A toy try square needs its stock, the thick arm that a child holds against the edge of the work. The blade exists: a flat board 156 long, 29 wide and 4 thick, glued into the stock at a right angle.

Measure from the stock's outer long edge and the end where the blade enters. The blade's top end is flush with the outer long edge, and the blade lies in the middle of the stock's thickness. It carries a scale along one long edge, with marks up to 5 mm long, which must stay readable over its whole length. At least 120 mm of blade must stand clear below the stock.

The joint has to bear a 90 N pull, and the square will be dropped often. Children from three years use it indoors. We make 10,000 a year.

Readable marks decide the joint. The stock laps only 20 mm of the blade's 29 mm width, so 9 mm with the scale runs on past its end. The slot is open across the full 28 mm of the stock, which leaves 128 mm of blade below and lets one saw cut make it.

The stock is beech, 100 x 28 x 12 mm, with the grain along its length so that the cheeks beside the slot don't break off across short grain. The slot is 4.1 mm wide for the 4 mm blade, the 0.1 mm being room for glue, and each cheek is just under 4 mm thick. Both cheeks together give 2 × 20 × 28 = 1,120 mm² of glue, so a 90 N pull is 0.08 MPa.

Corners are rounded to 2 mm and the edges to 1 mm. The stock is painted, with the slot left bare for the glue.

CAD program (CadQuery, mm):

```python
"""Square stock."""

import cadquery as cq

GLUE = 0.1
EASE = 1
ROUND = 2
BLADE_T = 4
STOCK_T = 12
STOCK_L, STOCK_W, STOCK_LAP = 100, 28, 20


def ease(body, radius):
    """Rounds the edges of both flat sides."""
    return body.faces("|Z").edges().fillet(radius)


stock = (
    cq.Workplane("XY", origin=(0, -STOCK_W, 0))
    .box(STOCK_L, STOCK_W, STOCK_T, centered=(False, False, True))
    .edges("|Z")
    .fillet(ROUND)
)
stock = ease(stock, EASE)
stock = stock.cut(
    cq.Workplane("XY").box(2 * STOCK_LAP, 2 * STOCK_W, BLADE_T + GLUE)
)

result = stock
```
